- Job: one side of a welded bed, 2,520 mm long, on which a robot's carriage runs. Two beds make a track.
- Below: 20 mm foot plates on the floor, 200 mm wide, 930 mm apart. Where the two beds meet, each has one more, 140 mm wide, that begins 4 mm from the beam's end.
- Above: a bar for the guide rail, 50 mm wide, its underside 260 mm above the floor. Beside it, toward the track's middle, lies the 26 mm lip of a tread cover, held by M6 screws in pairs 680 mm apart, one pair to each 840 mm of bed.
- Outside: on one side of the track, a bar for the drive's rack.
- Load: up to 27 kN down on one runner block, anywhere along the rail, about 22 mm off the beam's middle.
- The rail must stay straight within 0.1 mm under load.
- Indoors, dusty. 800 a year.

The feet and the rail's bar leave exactly 240 mm of height. I fill it with a rectangular hollow section, 120 × 240 × 8, in S235, which welds well and is sawn to length from stock.

Stiffness decides, not strength. With 27 kN midway between feet 930 mm apart, the beam sinks about 0.08 mm, shear included, and sees 19 MPa (6.3 kN m over 330 cm³). The load stands off the middle and twists the beam with 0.6 kN m. A closed section resists that far better than a channel or an I-beam.

The 120 mm width gives the rail's bar and the cover's lip a place side by side on top. Six M6 holes are tapped through the 8 mm wall for the covers, so they need no nuts inside a closed beam.

The part in build123d (millimetres):

```python
"""Track beam, about its middle, which lies 140 above the floor. X points away from the track's middle, Y along the bed and Z up."""

import math
from typing import NamedTuple
from build123d import *

WAYS = {"+X": (1, 0, 0), "-X": (-1, 0, 0), "+Y": (0, 1, 0), "-Y": (0, -1, 0), "+Z": (0, 0, 1), "-Z": (0, 0, -1)}
PITCH = {3: 0.5, 4: 0.7, 5: 0.8, 6: 1, 8: 1.25, 10: 1.5, 12: 1.75, 16: 2, 20: 2.5}
EDGE_BREAK = 0.5


class Holes(NamedTuple):
    """Like holes that enter at spots, on a face that looks along way. A mouth that a hand meets has its edge broken."""

    way: str
    spots: list
    d: float
    depth: float
    thread: float = 0
    pitch: float = 0
    sink: tuple = ()
    reamed: bool = False
    broken: bool = False

    @property
    def drill(self):
        return round(self.d - self.pitch + 0.001, 1)


def facing(way, at=(0, 0, 0)):
    return Plane(origin=at, x_dir=(0, 1, 0) if WAYS[way][0] else (1, 0, 0), z_dir=WAYS[way])


def polar(radius, degrees):
    return radius * math.cos(math.radians(degrees)), radius * math.sin(math.radians(degrees))


def tapped(way, spots, size, thread):
    return Holes(way, spots, size, thread + math.ceil(2.5 * PITCH[size]), thread, PITCH[size])


BUFFER_ANGLE = 30
BED = 2520
BEAM, BEAM_WALL, BEAM_SPREAD = (120, 240), 8, 460
TREAD = (856, 836, 88)
TREAD_COUNT = 6
TREAD_YS = [2 * BED / TREAD_COUNT * (k - (TREAD_COUNT - 1) / 2) for k in range(TREAD_COUNT)]
TREAD_SCREW_X, TREAD_SCREW_Y = TREAD[0] / 2 + 16, 340
BEAM_TREAD_TAPS = tapped("+Z", [(TREAD_SCREW_X - BEAM_SPREAD, y - BED / 2 + s * TREAD_SCREW_Y, BEAM[1] / 2) for y in TREAD_YS if y > 0 for s in (-1, 1)], 6, BEAM_WALL + 2)
LEVER_SWING = 25
WAYS |= {f"{name} block": (*polar(1, side * (LEVER_SWING - 90)), 0) for name, side in (("right", -1), ("left", 1))}
WAYS |= {f"{name} saddle": (side * along, 0, up) for name, side in (("rear", -1), ("front", 1)) for along, up in [polar(1, BUFFER_ANGLE)]}
WEDGE_ANGLE = 50
WAYS |= {f"{name} wedge": (-across, 0, side * along) for name, side in (("upper", 1), ("lower", -1)) for along, across in [polar(1, WEDGE_ANGLE)]}
CUT = Mode.SUBTRACT


def slab(plane, size, z0, z1, corner=0, at=(0, 0), angle=0, mode=Mode.ADD, taper=0):
    with BuildSketch(plane.offset(z0)) as outline:
        with Locations(at):
            RectangleRounded(*size, corner, rotation=angle) if corner else Rectangle(*size, rotation=angle)
    extrude(outline.sketch, amount=z1 - z0, taper=taper, mode=mode)


def outline_of(plane, points, corner=0):
    turn = sum(a[0] * b[1] - b[0] * a[1] for a, b in zip(points, [*points[1:], points[0]]))
    with BuildSketch(plane) as outline:
        Polygon(*(points if turn > 0 else points[::-1]), align=None)
        if corner:
            fillet(outline.vertices(), corner)
    return outline.sketch


def spun(plane, points, corner=0, mode=Mode.ADD):
    """Revolves (radius, height) points about the plane's normal."""
    half = Plane(plane.origin, x_dir=plane.x_dir, z_dir=-plane.y_dir)
    revolve(outline_of(half, points, corner), Axis(plane.origin, plane.z_dir), mode=mode)


def drill(*sets):
    for h in sets:
        core, tip = h.drill / 2, -h.depth - 0.3 * h.drill
        points = [(0, 1), (0, tip), (core, -h.depth)]
        if h.thread:
            points += [(core, -h.thread), (h.d / 2, -h.thread)]
        if h.sink:
            points += [(h.d / 2, -h.sink[1]), (h.sink[0] / 2, -h.sink[1])]
        if h.broken:
            points += [(points[-1][0], -EDGE_BREAK), (points[-1][0] + 2 * EDGE_BREAK, EDGE_BREAK)]
        with BuildPart(mode=Mode.PRIVATE) as tool:
            spun(Plane.XY, [*points, (points[-1][0], 1)])
        add([tool.part.moved(Location(facing(h.way, spot))) for spot in h.spots], mode=CUT)


SIDE = facing("-Y")  # sketches in X and Z; its normal points to -Y

with BuildPart() as beam:
    slab(SIDE, BEAM, -BED / 2, BED / 2, 1.5 * BEAM_WALL)
    slab(SIDE, [size - 2 * BEAM_WALL for size in BEAM], -BED / 2, BED / 2, 0.5 * BEAM_WALL, mode=CUT)
    drill(BEAM_TREAD_TAPS)

result = beam.part
```
